The most heavily loaded small teeth of a robot's wheel drive belong to this double gear, which turns the wheel's own gear. An acetal pinion of 12 teeth, module 0.7, shifted +0.3, drives it from 20.3 mm away at a ratio of 3.83, between heights 5.5 and 11.3 over the case floor. It drives an acetal wheel of 48 teeth, module 0.8, shifted −0.3, from 1 to 6 high and 24.4 away. It turns at 300 rpm on a fixed 2.5 mm steel pin, with a 5.5 mm thrust pad 0.7 high below and a cover at 12. When the robot climbs or jams, the wheel's gear takes 0.7 N m; normal running is 0.2. The case is greased. Plan for 200,000 a year.

Jams bring shock, and both mating gears are acetal. Nylon suits both: it is tough, and it runs well against acetal.

The distances give 46 teeth on the large wheel and 13 on the small one. The peak tooth force is 0.7/0.0192 = 36 N. Over the shared 5 mm, with a form factor of 0.3, the small teeth see 36/(0.8 × 5 × 0.3) = 30 MPa, and about 9 in normal running. They are shifted out by 0.3, which thickens their roots and avoids undercut.

The pinion lies at the floor and the wheel above it, from 6.4 to 11, to match the neighbours' heights. A recess in the wheel's upper face leaves a 2.2 mm web and an even rim.

A 5 mm collar runs against the cover, with 0.3 of end play in all. The mould's gate is on the pinion's end face, beyond the thrust pad, so its stub runs clear.

The model, in FreeCAD:

```python
"""Second gear. z = 0 lies 2 below the case floor, so heights here are 2 more than those over the floor."""

import FreeCAD as App
import Part
from FreeCAD import Vector
from math import acos, cos, degrees, pi, radians, sin, tan

SHIFT = 0.3
WHEEL_STAGES = [(0.5, 12, 48), (0.7, 12, 46), (0.8, 13, 48)]
WHEEL_PIN_D = 2.5
GEAR_FOOT = 2.8
SECOND_STEP = 8.4


def polar(r, angle):
    return Vector(r * cos(radians(angle)), r * sin(radians(angle)), 0)


def disc(d, start, end):
    return Part.makeCylinder(d / 2, end - start, Vector(0, 0, start))


def prism(face, start, end):
    return face.translated(Vector(0, 0, start)).extrude(Vector(0, 0, end - start))


def teeth(module, count, shift):
    """Involute spur teeth, 20 degrees, thinned for backlash; the first points along +x."""
    pressure = radians(20)
    pitch = module * count / 2
    base, root, tip = pitch * cos(pressure), pitch + module * (shift - 1.25), pitch + module * (shift + (0.9 if shift > 0 else 1))
    involute = lambda a: tan(a) - a
    half = lambda r: degrees((pi / 2 + 2 * shift * tan(pressure) - 0.09) / count + involute(pressure) - involute(acos(min(base / r, 1))))
    low, step = max(base, root), 360 / count
    flank = (low, low + 0.45 * (tip - low), tip)
    edges = []
    for at in (k * step for k in range(count)):
        if root < low:
            edges.append(Part.LineSegment(polar(root, at - half(low)), polar(low, at - half(low))).toShape())
        edges.append(Part.Arc(*[polar(r, at - half(r)) for r in flank]).toShape())
        edges.append(Part.LineSegment(polar(tip, at - half(tip)), polar(tip, at + half(tip))).toShape())
        edges.append(Part.Arc(*[polar(r, at + half(r)) for r in reversed(flank)]).toShape())
        if root < low:
            edges.append(Part.LineSegment(polar(low, at + half(low)), polar(root, at + half(low))).toShape())
        edges.append(Part.LineSegment(polar(root, at + half(low)), polar(root, at + step - half(low))).toShape())
    return Part.Face(Part.Wire(edges))


def pinion_teeth(stage):
    return teeth(stage[0], stage[1], SHIFT)


def wheel_teeth(stage):
    return teeth(stage[0], stage[2], -SHIFT)


def dish(wheel, stage, hub_d, face, floor):
    """Thins a gear wheel to a web between hub and rim."""
    rim_d = stage[0] * (stage[2] - 3) - 3.2
    return wheel.cut(disc(rim_d, floor, face).cut(disc(hub_d, floor, face)))


gear = prism(wheel_teeth(WHEEL_STAGES[1]), SECOND_STEP, 13)
gear = dish(gear, WHEEL_STAGES[1], 7, 13, 10.6)
gear = gear.fuse(prism(pinion_teeth(WHEEL_STAGES[2]), GEAR_FOOT, SECOND_STEP))
gear = gear.fuse(disc(5, 13, 13.8))
gear = gear.cut(disc(WHEEL_PIN_D + 0.12, 2, 14))

result = gear.removeSplitter()
Part.show(result)
```
